A cross member joins the left and right wheel hubs inside a rover. Its length and the hull's width both vary, so a gap is left at each end and filled on assembly.

- The gap is nominally 1 mm, and may be anything from 0.3 to 2 mm.
- Datum: the wheel's axis. Inboard means from it toward the rover's middle, along the rover's length. On one side of the gap is a flange 138 mm across, with an 88 mm round body standing out of its middle through the gap.
- On the other side is the member's end plate. It covers from 15 to 80 mm inboard of the axis, and 72 mm above and below it, but for a notch round the body and the third screw named below.
- Two M8 screws cross the gap, 30 mm inboard and 52 mm above and below the axis. Wheel loads pull up to 4 kN on each. The end of a third M8 screw stands 1 mm out of the flange, 60 mm inboard at the axis's height.
- The filler goes in with the round body already in place.
- Eight fitted a year, in a dry hull.

Because the round body is already there, a closed ring could not be fitted. The shim is a C, open toward the axis, and slides in from inboard. Centred on its two screws, its notch is 2.4 mm clear of the 88 mm body and 5 mm clear of the third screw's end. Shifted by all the 1.25 mm that its holes allow, it still clears the body by 1.2 mm.

The outline follows the end plate, 65 × 144 mm, so the clamped faces are backed wherever the plate meets the flange. Two closed 10.5 mm holes leave 1.25 mm round each M8 screw. That lets the shim shift a little as the screws find their threads, and it cannot fall out afterwards.

It is cut flat from 5052 sheet by laser, 1 mm thick for the nominal gap. Another gap needs only another sheet under the same cutting file, from 0.3 to 2 mm. A stack of thin leaves would also fill the gap, but settles under a load that reverses at every turn.

The model, in CadQuery:

```python
"""Tie shim. Takes up what the hull's width and the cross member's length stray. The origin is on the wheel's axis, and inboard is -x"""

import cadquery as cq

TIE_H = 134
TIE_BACK = 75
TIE_TOE = 20
TIE_SHIM = 1  # chosen on assembly, from 0.3 to 2
HUB_CIRCLE = 120
HUB_FLANGE_D = 138
BELL_WAIST_D = 88
CLINCH = {5: (6.4, 8.7, 2), 6: (8.7, 11, 4), 8: (10.5, 12.7, 5.5)}  # self-clinching nuts by thread: shank, body, height; the end plate holds two M8, and the shim's holes are the size of its holes

t = TIE_SHIM

bead = 5
half = [(bead - TIE_TOE, TIE_H / 2 + bead), (-TIE_BACK - bead, TIE_H / 2 + bead), (-HUB_FLANGE_D / 2, 8), (-28, 39), (bead - TIE_TOE, BELL_WAIST_D / 2)]
lower = [(x, -y) for x, y in half]

foot = (
    cq.Workplane("XY")
    .polyline(half[2:] + half[:2] + lower[1::-1] + lower[:1:-1])
    .close()
    .extrude(t)
    .edges("|Z")
    .fillet(4)
    .faces(">Z")
    .workplane(origin=(0, 0, 0))
    .polarArray(HUB_CIRCLE / 2, 120, 120, 2)
    .hole(CLINCH[8][0])
)

result = foot
```
